The control box of a classroom machine needs a top that carries its controls; 20 a year. The datum is the middle of the box's top.
1. The box is 136 x 78 mm outside, with 2.5 mm walls. Posts in its corners take 2.2 mm tapping screws at x ±62.5, y ±32.
2. There are three push buttons, one of them the stop: 12 mm thread, 13.5 mm collar above, nut of 14 mm across flats below.
3. There are two selector switches: 16 mm thread, 18.5 mm ring above, and a body below that is 20 mm along x and 18 mm along y.
4. Pupils press with up to 20 N. They must not catch two controls at once.
5. The top comes off for service with the controls still in it.
6. Indoors, wiped clean.

All five controls go in one row, 2 mm behind the middle, so that hands reach them the same way and the bodies stay clear of the corner posts. The buttons are 21 mm apart, which leaves 7.5 mm between their collars. The selectors are 25.5 mm apart, with 5.5 mm between their bodies. A wider step of 32.5 mm between centres divides the two kinds, with 16.5 mm between collar and ring.

White acrylic wipes clean and doesn't conduct. Outline and holes come off the laser in one cut. The holes are 0.2 mm larger than the threads, and 2.6 mm for the corner screws.

At 3 mm, take only the strip between two button holes, 8.8 mm wide, to carry a press across the 73 mm between the walls: (20 x 73 / 4) / (8.8 x 3² / 6) = 28 MPa. Acrylic breaks at about 70, and in fact the whole sheet helps. The outline matches the box, so the sheet rests on its walls all round.

The part in build123d (millimetres):

```python
"""Panel."""

from build123d import *

SIDES = (-1, 1)
BOX = (136, 78, 81)
PANEL_T = 3
PANEL_SCREW = (62.5, 32)
PANEL_SCREWS = [(s * PANEL_SCREW[0], t * PANEL_SCREW[1]) for s in SIDES for t in SIDES]
CONTROLS_Y, BUTTONS_X, BUTTON_HOLE, SELECTORS_X, SELECTOR_HOLE = 2, (-50, -29, -8), 12, (24.5, 50), 16

with BuildPart() as panel:
    with BuildSketch():
        Rectangle(*BOX[:2])
        for d, places in ((BUTTON_HOLE + 0.2, [(x, CONTROLS_Y) for x in BUTTONS_X]), (SELECTOR_HOLE + 0.2, [(x, CONTROLS_Y) for x in SELECTORS_X]), (2.6, PANEL_SCREWS)):
            with Locations(*places):
                Circle(d / 2, mode=Mode.SUBTRACT)
    extrude(amount=PANEL_T)

result = panel.part
```
